A robot's shoulder ends in an open face through which its motor is fitted. This part closes it. Datum: the shoulder axis on that face, x toward the motor, z outward.
- The face's outline wraps two circles: radius 99 at x 0, and radius 88 at x 79.4. Its rim is 14 mm wide.
- M5 threads, 10 deep, at (25.4, ±88.4), (−88.4, −25.4) and (141.4, ±52.1).
- A nitrile gasket, 1.2 mm thick when squeezed, lies between.
- The motor is centred at x 79.4. It is Ø96 up to z 12, then Ø62 up to z 46. A plug stands out toward the shoulder axis, 58 mm from the motor's, and its lead turns there.
- Up to 160 mm is free beyond the face.
- Coolant jets (IP65), chips and knocks from handling.
- It comes off for motor service.
- Yearly need: 500.

The cover has to follow a two-circle outline, clear a motor tail and plug, and take knocks. At 500 a year a sand casting in A356 gives that shape without a die, and only the joint face and screw seats need cutting.

The skin is 4.5 mm thick with 1.6° of draft, and the outer end is rounded by 16 mm. It stands 140 mm high, which leaves about 90 mm behind the motor's tail. The plug faces the shoulder axis, where the hollow runs on for about 100 mm, so its lead has room to turn.

The five screws sit at the foot of channels in the side. There they clamp only 7 mm of metal, so short screws do, and a straight key reaches them from the end. Each head has a Ø10 spot face, because the cast surface isn't square. Between screws the 4.5 mm wall alone presses on the gasket, over as much as 200 mm of edge, so the seal must be tested with water.

The model, in FreeCAD:

```python
"""Shoulder motor cover; z = 0 is its joint face, which the gasket holds 1.2 mm outside the brief's datum."""

import math
import FreeCAD as App
import Part
from FreeCAD import Vector

COVER_WALL = 4.5
CLEAR = {5: 5.5}
MODULE, WHEEL, PINION = 1.25, 100, 27
CENTRES = MODULE * (WHEEL + PINION) / 2
COVER_FOOT = 7
COVER_SPOT_D, COVER_SPOT_DEPTH = 10, 2  # the spot face for a cover screw's head, DIN 974-1
BARREL_R = 102
HOOD_R = 88
SHOULDER_CAP_L = 140


def polar(r, angle):
    return r * math.cos(math.radians(angle)), r * math.sin(math.radians(angle))


def grid(x, y, at=(0, 0)):
    return [(at[0] + i * x / 2, at[1] + j * y / 2) for i, j in ((1, 1), (-1, 1), (-1, -1), (1, -1))]


def wrap(circles, inset=0, z=0):
    """The outline of a band laid anticlockwise round circles (x, y, r), at height z."""
    circles = [(Vector(x, y, z), r - inset) for x, y, r in circles]
    pairs = list(zip(circles, circles[1:] + circles[:1]))
    normals = [math.atan2((b - a).y, (b - a).x) - math.acos((ra - rb) / (b - a).Length) for (a, ra), (b, rb) in pairs]

    def on(centre, r, angle):
        return centre + Vector(r * math.cos(angle), r * math.sin(angle), 0)

    edges = []
    for k, ((a, ra), (b, rb)) in enumerate(pairs):
        sweep = (normals[k] - normals[k - 1]) % math.tau
        start, middle, end = on(a, ra, normals[k - 1]), on(a, ra, normals[k - 1] + sweep / 2), on(a, ra, normals[k])
        edges += [Part.Arc(start, middle, end).toShape(),
                  Part.LineSegment(end, on(b, rb, normals[k])).toShape()]
    return Part.Wire(edges)


def prism(circles, z0, z1, draft, inset=0, edge=0):
    """A band's outline drawn from z0 to z1; it narrows by the draft, and its far edge is rounded."""
    narrowing = abs(z1 - z0) * math.tan(math.radians(draft))
    solid = Part.makeLoft([wrap(circles, inset, z0), wrap(circles, inset + narrowing, z1)], True, True)
    if edge:
        solid = solid.makeFillet(edge, [e for e in solid.Edges if abs(e.CenterOfMass.z - z1) < 0.01])
    return solid


def channel(x, y, angle, r):
    """The corner circles of a channel that opens outwards along the angle."""
    corner = r - 0.5
    c, s = polar(1, angle)
    return [(x + u * c - v * s, y + u * s + v * c, corner)
            for u, v in grid(2 * r + 30 - 2 * corner, 2 * r - 2 * corner, (15, 0))]


def holes(points, d, z0, z1):
    return [Part.makeCylinder(d / 2, z1 - z0, Vector(x, y, z0)) for x, y in points]


def cup(circles, height, edge, screws, wide=5.5, draft=1.6):
    """Skin and hollow of a cast motor cover; its screws sit at the foot of channels that run up the side."""
    top = wide + height * math.tan(math.radians(draft))
    room = prism(circles, -1, height - COVER_WALL, draft, inset=COVER_WALL, edge=edge - 4)
    for place in screws:
        room = room.cut(prism(channel(*place, top + COVER_WALL), height + 2, -2, draft))
    skin = prism(circles, 0, height, draft, edge=edge)
    for place in screws:
        skin = skin.cut(prism(channel(*place, top), height + 2, COVER_FOOT + COVER_SPOT_DEPTH, draft))
    return skin.removeSplitter(), room.removeSplitter()


def cover_seats(screws):
    """A clearance hole and a spot face at the foot of each channel."""
    points = [p[:2] for p in screws]
    return (holes(points, CLEAR[5], 0, COVER_FOOT)
            + holes(points, COVER_SPOT_D, COVER_FOOT, COVER_FOOT + COVER_SPOT_DEPTH + 1))


SHOULDER_EDGE = [(0, 0, BARREL_R - 3), (CENTRES, 0, HOOD_R)]
SHOULDER_SCREWS = [(*polar(BARREL_R - 10, a), a) for a in (74, 196, 286)]
for a in (-40, 40):
    x, y = polar(HOOD_R - 7, a)
    SHOULDER_SCREWS.append((x + CENTRES, y, a))

skin, room = cup(SHOULDER_EDGE, SHOULDER_CAP_L, 16, SHOULDER_SCREWS)
cover = skin.cut(room)
for seat in cover_seats(SHOULDER_SCREWS):
    cover = cover.cut(seat)

result = cover.removeSplitter()
Part.show(result)
```
